The top shell of a pool cleaner has a long window in its left side, and this piece fills it. Styling wants a deep shadow there, not a tall flat wall, and our house mark of three slanted strokes near the front.

Datum: floor z = 0, machine centre, front toward −y, left +x; mm.

- The window's rebate is sunk 1.2 below the shell's curved surface. Its outer edge runs through (y, z) = (−112.5, 237), (−60, 253), (40, 243.5), (146, 210.5), (187, 141.5), (0, 159.5), (−101, 172.5) and (−118, 197). The window opens inside it, through (−110.5, 237), (−60, 251), (40, 241.5), (145, 208.5), (184, 144), (0, 175), (−94, 192.5) and (−106, 209), so the rebate is 2 wide along the top and up to 21 at the front.
- The shell is of ASA. The joint must be permanent and tight, since the pump sucks on the room behind.
- Inside, a foam block reaches out to x 127 between y −15 and 95.
- Outside, stay within x 163, where the track begins.
- It sees sun, chlorine and knocks against pool walls.
- 50,000 left-hand pieces a year.

Because the shell is of ASA, the trim is too: the two weld together without glue or screws, and the seam stays tight. It is injection moulded.

Its edge is a flange that fills the 1.2 mm rebate and gives a weld land up to 7.5 mm wide. From there the face rises to a crest and drops to a floor 8.5 mm inside the shell's side, which makes the shadow. The crest stands out further where the band below it is broad, so a faceted ridge forms under the recess.

The floor is 2.4 mm thick, which leaves the foam block behind it free. The three strokes are grooves 5 mm wide and 1.2 mm deep, so half the wall remains under them. The parting line runs round the edge, and the melt enters at a small pip on the back, so no gate mark shows.

CAD program (FreeCAD, mm):

```python
"""Left trim."""

import math

import FreeCAD as App
import Part
from FreeCAD import Vector

X = Vector(1, 0, 0)
Z = Vector(0, 0, 1)
SIDES = (1, -1)
WIDEST_Y, STATIONS = -40, [k / 10 for k in range(41)]
APRON = ((70, 160.3, -222, 222, 20, 20), (100, 159.8, -221, 219.5, 15, 15), (128, 159.3, -218, 214, 9.8, 9.6), (140, 159.1, -214, 211, 8.8, 8.8), (160, 158.7, -203, 205, 8, 8))
WALLS = (((133, 154.4, -213, 212, 7.6, 7.6), (152, 153.2, -203.5, 203, 6.8, 6.6), (166, 152.2, -197.5, 200, 6.2, 6.4), (185, 150.2, -190.5, 198, 5.7, 6.3), (206, 147.2, -185.3, 194, 5.2, 6.1), (240, 141, -179.3, 184, 4.8, 5.6)),
         ((240, 141, -179.3, 184, 4.8, 5.6), (278, 132, -157, 169, 4.8, 5.2)))
ROLL = ((-205, 3), (-175, 4), (-140, 6), (-100, 10), (0, 11), (120, 13), (180, 15), (205, 16))  # y, and how far the round between wall and roof runs into each
RIDGE = ((-236, 226), (-175, 247.5), (-157, 253.5), (-136, 259), (-89, 265), (-40, 267), (10, 266), (45, 261), (80, 253), (112, 241), (140, 227.5), (170, 209), (195, 187), (236, 146))
CAMBER = ((0, -2), (60, -2.2), (86, -1.2), (104, 0), (118, -3), (130, -9), (140, -15.5), (160, -33), (180, -55))
CAMBER_SHARE = ((-236, 0.1), (-175, 0.15), (-140, 0.5), (-95, 0.9), (-40, 1), (236, 1))
HANDLE = ((93, 153.5), (124, 187), (105, 192), (70, 194.5))
RECESS_DEPTH, RECESS_ENDS, TRIM_WALL = 8.5, 2, 2.4  # the floor lies this far inside the side and the tail
REBATE, WELD_LAND, TRIM_GATE = 1.2, 7.5, (110, 172, 168)
RECESS = (((-112.5, 237, -110.5, 237, -97, 234), (-107.5, 246.5, -106, 245, -94, 240.5), (-92, 251.5, -92, 249.5, -83, 243.5), (-60, 253, -60, 251, -54, 243.5), (-15, 251, -15, 249, -8, 239.5), (40, 243.5, 40, 241.5, 44, 231),
           (100, 229, 99.5, 227, 102, 215.5), (146, 210.5, 145, 208.5, 143, 198), (174, 190.5, 172.5, 189, 167, 181.5), (184, 169, 182, 168.5, 176, 166), (187, 141.5, 184, 144, 177, 154)),
          ((187, 141.5, 184, 144, 177, 154), (140, 142, 140, 149, 137, 161), (100, 146.5, 100, 156.5, 99, 168.5), (0, 159.5, 0, 175, 4, 186.5), (-101, 172.5, -94, 192.5, -83, 203)),
          ((-101, 172.5, -94, 192.5, -83, 203), (-111, 178.5, -100.5, 196.5, -88.5, 206), (-118, 197, -106, 209, -93, 215), (-116, 220, -109.5, 225, -96, 226), (-112.5, 237, -110.5, 237, -97, 234)))
RIDGE_RISE = 0.3  # the crest stands out by this share of its distance from the trim's edge beyond the first 2
MARKS = (((-81, 236), (-75, 218)), ((-68, 234), (-60, 211)), ((-54, 232), (-45, 205)))


def curve(table, at, column=1):
    """A smooth curve through a table's rows that never overshoots them."""
    xs, ys = [r[0] for r in table], [r[column] for r in table]
    rates = [(b - a) / (q - p) for a, b, p, q in zip(ys, ys[1:], xs, xs[1:])]
    slopes = [rates[0], *(2 * p * q / (p + q) if p * q > 0 else 0 for p, q in zip(rates, rates[1:])), rates[-1]]
    k = max(0, min(sum(x <= at for x in xs) - 1, len(xs) - 2))
    h = xs[k + 1] - xs[k]
    t = (at - xs[k]) / h
    return (1 + 2 * t) * (1 - t) ** 2 * ys[k] + t * (1 - t) ** 2 * h * slopes[k] + t * t * (3 - 2 * t) * ys[k + 1] + t * t * (t - 1) * h * slopes[k + 1]


def lean(height, degrees):
    return abs(height) * math.tan(math.radians(degrees))


def post(at, way, d, length, draft):
    """A round boss or core pin, d at its root and thinner toward its tip."""
    return Part.makeCone(d / 2, d / 2 - lean(length, draft), length, Vector(*at), way)


def spline(points, parameters, **tangents):
    line = Part.BSplineCurve()
    line.interpolate(Points=points, Parameters=parameters, **tangents)
    return line.toShape()


def wall_row(z, side=0.0, ends=0.0, rows=None):
    rows = rows or (APRON if z < WALLS[0][0][0] else WALLS[z > WALLS[0][-1][0]])
    half, front, rear, n_front, n_rear = (curve(rows, z, k) for k in range(1, 6))
    return half - side, WIDEST_Y - front - ends, rear - WIDEST_Y - ends, n_front, n_rear


def wall_x(y, z, side=0.0, ends=0.0):
    half, front, rear, n_front, n_rear = wall_row(z, side, ends)
    length, n = (front, n_front) if y < WIDEST_Y else (rear, n_rear)
    return half * (1 - (abs(y - WIDEST_Y) / length) ** n) ** (1 / n)


def wall_point(station, z, side=0.0, ends=None, rows=None):
    """On the left wall. Station 0 is the middle of the front, 1 the front corner, 2 the widest place, 3 the rear corner and 4 the middle of the tail."""
    half, front, rear, n_front, n_rear = wall_row(z, side, side if ends is None else ends, rows)
    length, n = (-front, n_front) if station < 2 else (rear, n_rear)
    u, v = min(station, 4 - station, 1), min(abs(2 - station), 1)
    r = (abs(u) ** n + v**n) ** (1 / n)
    return Vector(half * u / r, WIDEST_Y + length * v / r, z)


def girdle(points):
    """A line all round the cleaner, through a point at each station and its mirror image."""
    return Part.Wire([spline([Vector(s * p.x, p.y, p.z) for p in points[::s]], STATIONS, InitialTangent=X * s, FinalTangent=X * -s) for s in SIDES])


def level(z, side=0.0, ends=None, rows=None):
    return girdle([wall_point(t, z, side, ends, rows) for t in STATIONS])


def stacked(*groups):
    """A solid of lofts that stand on each other and meet in creases; its first and last lines are level."""
    faces = [face for lines in groups for face in Part.makeLoft(list(lines), False, False, False, 8).Faces]
    shell = Part.Compound([Part.Face(groups[0][0]), *faces, Part.Face(groups[-1][-1])])
    shell.sewShape()
    solid = Part.makeSolid(shell)
    if not solid.isValid():
        solid.fix(1e-7, 1e-7, 1e-7)
    return solid


def walls(side=0.0, ends=None):
    """The upright faces of the skin, set in by side and ends."""
    return stacked(*([level(rows[0][0] + (rows[-1][0] - rows[0][0]) * k / steps, side, ends, rows) for k in range(steps + 1)] for rows, steps in zip(WALLS, (8, 1))))


def station_y(station):
    return wall_point(station, HANDLE[0][1]).y


def roof_z(x, y):
    return curve(RIDGE, y) + curve(CAMBER, abs(x)) * curve(CAMBER_SHARE, y)


def roof():
    """All that lies under the roof."""
    xs, sections = (-180, -160, -144, -130, -117, -103, -85, -55, 0, 55, 85, 103, 117, 130, 144, 160, 180), []
    for y in range(-234, 235, 18):
        top = [Vector(x, y, roof_z(x, y)) for x in xs]
        corners = [top[-1], Vector(xs[-1], y, 60), Vector(xs[0], y, 60), top[0]]
        sections.append(Part.Wire([spline(top, list(xs)), *(Part.makeLine(p, q) for p, q in zip(corners, corners[1:]))]))
    return Part.makeLoft(sections, True, False, False, 8)


def roll_section(station):
    """Points across the round between wall and roof; it runs out just clear of each."""
    z = 230
    for _ in range(20):
        edge = wall_point(station, z)
        z = roof_z(edge.x, edge.y)
    reach = curve(ROLL, station_y(station))
    inward = Z.cross(wall_point(station + 0.01, z) - wall_point(station - 0.01, z)).normalize()
    low, high = wall_point(station, z - 0.95 * reach), edge + inward * (0.85 * reach)
    high.z = roof_z(high.x, high.y)
    knee = edge + ((low + high) * 0.5 - edge) * 0.2
    bend = [low * (1 - t) ** 2 + knee * (2 * t * (1 - t)) + high * (t * t) for t in (0, 0.25, 0.5, 0.75, 1)]
    run_out = [low + (low - knee) * t - inward * (0.1 * reach * t * t) for t in (1, 0.5)]
    return [run_out[0] - inward * 6, *run_out, *bend, *(high + (high - knee) * t for t in (0.5, 1))]


def skin():
    """Three solids; the skin bounds what they have in common."""
    rows = list(zip(*(roll_section(t) for t in STATIONS)))
    clear, *lines = [girdle(row) for row in rows]
    roll = stacked([level(100, -15), clear], [clear, lines[0]], lines, [lines[-1], girdle([Vector(p.x, p.y, 290) for p in rows[-1]])])
    return walls(), roof(), roll


def on_skin(solids, y, z):
    """The point of the left side at (y, z), and the point under it on the trim's seat."""
    line = Part.makeLine(Vector(0, y, z), Vector(250, y, z))
    hits = [(max(v.X for v in line.common(solid).Vertexes), solid) for solid in solids]
    x, solid = min(hits, key=lambda hit: hit[0])
    point, places = Vector(x, y, z), []
    for face in solid.Faces:
        u, v = face.Surface.parameter(point)
        places.append(((face.Surface.value(u, v) - point).Length, face, u, v))
    _, face, u, v = min(places, key=lambda place: place[0])
    return point, point - X * (REBATE / abs(face.normalAt(u, v).x))


def recess_section(solids, row):
    """The corners of the trim's frame at one place: edge, crest and floor on its face, and the seat and the hollow behind it."""
    (edge, edge_seat), (crest, crest_seat) = on_skin(solids, *row[:2]), on_skin(solids, *row[2:4])
    floor, band = Vector(wall_x(*row[4:], RECESS_DEPTH, RECESS_ENDS), *row[4:]), math.dist(row[:2], row[2:4])
    crest = crest + X * (RIDGE_RISE * max(band - 2, 0))
    inward, behind = Vector(0, floor.y - crest.y, floor.z - crest.z).normalize(), X * -(TRIM_WALL + 0.4)

    def seat(way):
        return edge_seat + (crest_seat - edge_seat) * (way / band)

    return {"edge": edge, "crest": crest, "slope": crest + (floor - crest) * 0.4, "deep": crest + (floor - crest) * 1.3,
            "beyond": seat(-0.6), "land": seat(min(WELD_LAND, band + 0.1)),
            "crest back": crest + behind + inward * 0.5, "deep back": crest + (floor - crest) * 1.3 + behind}


def recess_runs():
    """Brow, sill and nose, each as sections by their distance along the crest."""
    solids, runs = skin(), []
    for rows, steps in zip(RECESS, (3, 3, 2)):
        table = [(sum(math.dist(p[2:4], q[2:4]) for p, q in zip(rows[:k], rows[1:])), *row) for k, row in enumerate(rows)]
        places = [p[0] + (q[0] - p[0]) * k / steps for p, q in zip(table, table[1:]) for k in range(steps)] + [table[-1][0]]
        runs.append({at: recess_section(solids, [curve(table, at, column) for column in range(1, 7)]) for at in places})
    return runs


def recess_ring(runs, corner, x=None):
    """A line round the recess through one corner of each section; laid flat if x is given."""
    edges = []
    for run in runs:
        points = [section[corner] for section in run.values()]
        edges.append(spline([Vector(x or p.x, p.y, p.z) for p in points], list(run)))
    return Part.Wire(edges)


def ruled(*lines):
    return stacked(*zip(lines, lines[1:]))


def recess_floor(runs, inset):
    return walls(RECESS_DEPTH + inset, RECESS_ENDS + inset).common(ruled(recess_ring(runs, "slope", 64 - inset), recess_ring(runs, "slope", 170)))


def make_left_trim():
    """The long recess of the side, with three slanted marks and a faceted ridge under it. Its edge is welded into a rebate of the top shell."""
    runs = recess_runs()

    def ring(corner, x=None):
        return recess_ring(runs, corner, x)

    trim = ruled(ring("edge", 60), ring("edge"), ring("crest"), ring("deep"), ring("deep", 70)).fuse(recess_floor(runs, 0))
    hollow = ruled(ring("beyond", 50), ring("beyond"), ring("land"), ring("crest back"), ring("deep back"), ring("deep back", 72))
    trim = trim.cut(hollow.fuse(recess_floor(runs, TRIM_WALL)))
    mark_floor = walls(RECESS_DEPTH + 1.2, RECESS_ENDS)
    for (y0, z0), (y1, z1) in MARKS:
        start, end = Vector(120, y0, z0), Vector(120, y1, z1)
        along = (end - start).normalize() * 2.5
        across = X.cross(along)
        slot = Part.Wire([
            Part.makeLine(start + across, end + across),
            Part.Arc(end + across, end + along, end - across).toShape(),
            Part.makeLine(end - across, start - across),
            Part.Arc(start - across, start - along, start + across).toShape(),
        ])
        trim = trim.cut(Part.Face(slot).extrude(X * 40).cut(mark_floor))
    # the sprue ends on a pip on the back
    pip = post(TRIM_GATE, X, 3.6, wall_x(*TRIM_GATE[1:], RECESS_DEPTH + 1.2, RECESS_ENDS + 1.2) - TRIM_GATE[0], -1)
    return trim.fuse(pip).removeSplitter()


result = make_left_trim()
Part.show(result)
```
